- One of two equal arms of a built-up crankshaft in a hand-turned engine model; 10,000 a year.
- Joins a main journal and a crankpin, parallel and 16 mm apart. Both are steel, 8 mm, with ends of 6.52 mm, finely knurled to 6.7 mm at most and tapered over the first 0.8 mm. The journal enters from the outer side, the crankpin from the rod's side.
- The rod runs against the inner face.
- Should show a counterweight opposite the crankpin, as in a real engine.
- A hand on the crank handle bends the shaft with up to 3.7 N m at the journal's seat.
- Room: 34 mm radius round the journal, and 16 mm along the shaft.
- In full view, and should look like bright metal. The whole model may weigh only 1 kg.

Solid steel would weigh over 100 g an arm, too much in a 1 kg model. I mould the web in ABS and chrome it.

The seats decide the thickness. The pin's tapered tip and the seat's lead take 1.1 mm off the web's 10.5 mm, so 9.4 mm bears. A moment of 3.7 N m on a 6.5 mm pin end presses the plastic there with 6 x 3,700 / (6.5 x 9.4²) = 39 MPa, only just under ABS's yield of about 40. In an 8 mm web, with 6.9 mm bearing, it would be 72 MPa. Both seats are reamed to 6.5 mm after moulding, and each has a 0.3 mm lead on the side where its pin enters.

The outline is a half disc of 24 mm radius, the counterweight, drawn in to an 8.5 mm nose round the crankpin. A solid block this thick would sink, so the outer side is cored 7.5 mm deep. This leaves a 3 mm floor, a rim, and about 3 mm of plastic round each seat, but about 5 mm at the nose, which can still sink a little. So cored, the half disc balances little more than the web's own nose. The face toward the rod stays flat.

The model, in FreeCAD:

```python
"""Crank web. The journal is on the z axis and the crankpin on +x; z = 0 faces the rod."""

from math import acos, atan2, cos, degrees, hypot, radians, sin, tan
import FreeCAD as App
import Part
from FreeCAD import Vector

DRAFT = 1
WALL, THICK_WALL = 2.5, 3
PRESS_D = 6.5
PRESS_LEAD = 0.3
THROW = 16
WEB_T = 10.5
WEB_R = 24
WEB_NOSE = 8.5
WEB_SPREAD = 88
CORNER_R = 4
CORE_R = 1


def polar(radius, angle, centre=Vector(0, 0, 0)):
    return centre + Vector(radius * cos(radians(angle)), radius * sin(radians(angle)), 0)


def flip(point):
    return Vector(point.x, -point.y, point.z)


def arc(start, middle, end):
    return Part.Arc(start, middle, end).toShape()


def line(start, end):
    return Part.LineSegment(start, end).toShape()


drilled = True

pin = Vector(THROW, 0, 0)
corner = polar(WEB_R, 180 - WEB_SPREAD)
flank = degrees(atan2(corner.y, corner.x - THROW) - acos(WEB_NOSE / hypot(corner.x - THROW, corner.y)))

# centre of the rounded corner between the rim and the flank
bend = flank + degrees(acos((WEB_NOSE - CORNER_R + THROW * cos(radians(flank))) / (WEB_R - CORNER_R)))
bend_centre = polar(WEB_R - CORNER_R, bend)


def outline(inset, flank_end, closing, z):
    """The rim with its two rounded corners and the flanks, closed by the given edges at the crankpin."""
    start = polar(CORNER_R - inset, flank, bend_centre)
    middle = polar(CORNER_R - inset, (flank + bend) / 2, bend_centre)
    end = polar(WEB_R - inset, bend)
    wire = Part.Wire(
        [
            arc(start, middle, end),
            arc(end, Vector(inset - WEB_R, 0, 0), flip(end)),
            arc(flip(end), flip(middle), flip(start)),
            line(flip(start), flip(flank_end)),
        ]
        + closing
        + [line(flank_end, start)]
    )
    wire.translate(Vector(0, 0, z))
    return wire


def web_outline(z):
    inset = z * tan(radians(DRAFT))
    nose = polar(WEB_NOSE - inset, flank, pin)
    closing = [arc(flip(nose), Vector(THROW + WEB_NOSE - inset, 0, 0), nose)]
    return outline(inset, nose, closing, z)


web = Part.makeLoft([web_outline(0), web_outline(WEB_T)], True, True)

# cored from the outer side
boss_r = PRESS_D / 2 + THICK_WALL
tip = flank + degrees(acos((WEB_NOSE - WALL - CORE_R) / (boss_r + CORE_R)))
tip_centre = polar(boss_r + CORE_R, tip, pin)


def pocket_outline(z):
    inset = (WEB_T - z) * tan(radians(DRAFT))
    tip_outer = polar(CORE_R - inset, flank, tip_centre)
    tip_middle = polar(CORE_R - inset, (flank + tip) / 2 - 90, tip_centre)
    tip_inner = polar(boss_r + inset, tip, pin)
    closing = [
        arc(flip(tip_outer), flip(tip_middle), flip(tip_inner)),
        arc(flip(tip_inner), Vector(THROW - boss_r - inset, 0, 0), tip_inner),
        arc(tip_inner, tip_middle, tip_outer),
    ]
    return outline(WALL + inset, tip_outer, closing, z)


pocket = Part.makeLoft([pocket_outline(THICK_WALL), pocket_outline(WEB_T)], True, True)
boss_h = WEB_T - THICK_WALL
boss = Part.makeCone(boss_r + boss_h * tan(radians(DRAFT)), boss_r, boss_h, Vector(0, 0, THICK_WALL))
web = web.cut(pocket.cut(boss))

if drilled:
    lead_r = PRESS_D / 2 + PRESS_LEAD
    for tool in (
        Part.makeCylinder(PRESS_D / 2, WEB_T),
        Part.makeCone(0, lead_r, lead_r, Vector(0, 0, WEB_T - lead_r)),
        Part.makeCylinder(PRESS_D / 2, WEB_T, pin),
        Part.makeCone(lead_r, 0, lead_r, pin),
    ):
        web = web.cut(tool)

result = web
Part.show(result)
```
